A driven spine lies along the back of each long finger of a therapy glove. Between the knuckle and the fingertip's pocket, something must keep the finger against that spine. That is your part.

Its only neighbour is the cloth under the spine: 2 mm thick and 22.5 mm wide, with a seam on each side, 8.5 mm off its middle, into which your part can be caught. At rest the cloth is curled lengthwise, with a radius of 33.5 mm at its underside. Take the cloth's underside and middle as datum. The finger is up to about 62 mm round and has to slip through, often pushed in by the other hand. It slides lengthwise as the spine curls and opens. It resists with 1.5 N at its tip, about 70 mm further on. It touches bare skin. Each glove has three, so we need 90,000 a year.

The finger slides at every stroke, so a tight strap would chafe and a rigid ring would fit one finger only. A loop of 1 mm stretch knit gives way for a thick knuckle and still holds a thin finger, though loosely: one of 50 mm round can drop about 5 mm before the loop stops it.

The loop is about 69 mm round inside, 7 mm more than the thickest finger, so it goes on without force. It is 11 mm wide, narrow enough to stay out of the finger's bend. Its sides drop straight for 7.75 mm and join in a half-round of 10.25 mm inside radius. Outside it is 22.5 mm wide, the same as the cloth above, so it doesn't rub on the next finger.

Both ends turn in and lie flat under the cloth for 7 mm. The existing seams pass through them, and no raw end touches the side of the finger. The piece is a plain strip about 68 mm long, laser-cut from knit and folded when sewn.

CAD program (CadQuery, mm):

```python
"""Finger band. Z = 0 is the top of the 2 mm cloth, so the brief's datum, its underside, lies at z = -2. X runs along the finger."""

import cadquery as cq

NEOPRENE = 2
STRETCH_KNIT = 1
FINGER_W = 22.5
ALLOWANCE, TURN_R, SEAM_SINK = 7, 2 * STRETCH_KNIT, 0.25  # the knit that is turned in under the cloth, the outside of that turn, and how far the band lies below the cloth's underside at its middle; the cloth is curled, so the band's two edges bed in by 0.2
BAND_LEN = 11
BAND_DEPTH = 20


def finger_band():
    # A loop of stretch knit under the finger; its two ends are turned in, and bar-tacked in the cloth's two seams.
    outside = FINGER_W / 2
    radius = outside - STRETCH_KNIT
    height = BAND_DEPTH - radius - TURN_R
    top = -NEOPRENE - SEAM_SINK
    under = top - STRETCH_KNIT
    leg_top = top - TURN_R
    leg_bottom = leg_top - height
    turn = outside - TURN_R
    tip = turn - ALLOWANCE

    return (
        cq.Workplane("YZ")
        # the outside of the loop
        .moveTo(-tip, top)
        .lineTo(-turn, top)
        .tangentArcPoint((-outside, leg_top), relative=False)
        .lineTo(-outside, leg_bottom)
        .tangentArcPoint((outside, leg_bottom), relative=False)
        .lineTo(outside, leg_top)
        .tangentArcPoint((turn, top), relative=False)
        .lineTo(tip, top)
        # the inside, back to the start
        .lineTo(tip, under)
        .lineTo(turn, under)
        .tangentArcPoint((radius, leg_top), relative=False)
        .lineTo(radius, leg_bottom)
        .tangentArcPoint((-radius, leg_bottom), relative=False)
        .lineTo(-radius, leg_top)
        .tangentArcPoint((-turn, under), relative=False)
        .lineTo(-tip, under)
        .close()
        .extrude(BAND_LEN / 2, both=True)
    )


result = finger_band()
```
